- The upper arm of the fork that lets a front wheel steer about its kingpin.
- Datum: the point where the kingpin's axis crosses the wheel's axis.
- The fixed boss between the fork's arms, with its bush flange, reaches 34 mm above the datum along the kingpin. The lug must turn freely over it.
- The kingpin measures 20.05 mm here and must sit tight. It has a 30 mm head on top.
- Outboard, the lug is welded to an upright plate parallel to the wheel. The plate's face is 35 mm from the datum, and the kingpin's top leans 10° away from it.
- Braking loads the lug with 4.4 kN fore and aft; cornering with up to 2.5 kN toward or away from the plate.
- One shape must serve both sides of the vehicle. 200 a year.

Braking pulls sideways on a short cantilever. A 15 mm thick lug, 44 mm wide at the weld and about 42 mm long, has a section modulus of 4,840 mm³ there, so 4.4 kN gives 38 MPa. Pressure in the 20 mm bore is 4,400 / (20 × 15) = 15 MPa. S355 plate carries this easily and welds well.

The outline is laser-cut: a 22 mm radius round the kingpin, then straight sides to the upright. Since the kingpin leans, the outboard edge is bevelled by 10°. It lies 41.6 mm from the axis at the underside and 44.2 mm at the top, and so meets the plate over its full thickness.

The underside sits 34.25 mm above the datum, 0.25 mm clear of the bush. The bore is reamed after welding, so that heat cannot pull it out of line, and grips the kingpin by 0.05 mm. The lug is symmetrical fore and aft, so it fits either side.

The model, in build123d:

```python
"""Upper lug. z runs up the kingpin from the lug's underside, which lies 34.25 above the datum; the upright is on +y."""

import math
from build123d import *

CLEAR = {3: 3.4, 4: 4.5, 5: 5.5, 6: 6.6, 8: 9, 12: 12.3}
FRONT_TRACK = 1300
UPRIGHT_Z = -50
KINGPIN_Y = 565
BEAM_END_HALF = 32
INCLINATION = 10
KINGPIN_Z = KINGPIN_Y - FRONT_TRACK / 2  # from the wheel's middle plane
KINGPIN_D = 20
LUG, LUG_R, LUG_GAP = 15, 22, BEAM_END_HALF + 2.25
STEER_ARM = 122
STEER_SPLAY = 32
CUT = Mode.SUBTRACT


def polar(radius, angle, centre=(0, 0)):
    return centre[0] + radius * math.cos(math.radians(angle)), centre[1] + radius * math.sin(math.radians(angle))


def belt(*circles):
    """The outline that a belt takes round circles (x, y, r), listed counter-clockwise."""
    ways = [math.degrees(math.atan2(b[1] - a[1], b[0] - a[0]) - math.acos((a[2] - b[2]) / math.dist(a[:2], b[:2])))
            for a, b in zip(circles, circles[1:] + circles[:1])]
    with BuildSketch() as sketch:
        with BuildLine():
            for k, (x, y, r) in enumerate(circles):
                ahead, arc = circles[(k + 1) % len(circles)], (ways[k] - ways[k - 1]) % 360
                ThreePointArc(*[polar(r, ways[k] - arc * part, (x, y)) for part in (1, 0.5, 0)])
                Line(polar(r, ways[k], (x, y)), polar(ahead[2], ways[k], ahead))
        make_face()
    return sketch.sketch


def lug_reach(height):
    """From the kingpin to the upright, at a height along the kingpin."""
    return (UPRIGHT_Z - KINGPIN_Z + height * math.sin(math.radians(INCLINATION))) / math.cos(math.radians(INCLINATION))


under = LUG_GAP
s = 1
arm = False

with BuildPart() as part:
    with BuildSketch():
        Circle(LUG_R)
        Rectangle(2 * LUG_R, lug_reach(under + LUG), align=(Align.CENTER, Align.MIN if s > 0 else Align.MAX))
        if arm:
            add(belt((0, 0, LUG_R - 2), (-STEER_ARM, s * STEER_SPLAY, 15)))
            with Locations((-STEER_ARM, s * STEER_SPLAY)):
                Circle(CLEAR[12] / 2, mode=CUT)
        Circle(KINGPIN_D / 2, mode=CUT)
    extrude(amount=LUG)
    with BuildSketch(Plane.YZ):
        Polygon(*[(s * lug_reach(under + z), z) for z in (-1, LUG + 1)], (s * lug_reach(under + LUG + 1), -1), align=None)
    extrude(amount=LUG_R, both=True, mode=CUT)

result = part.part
```
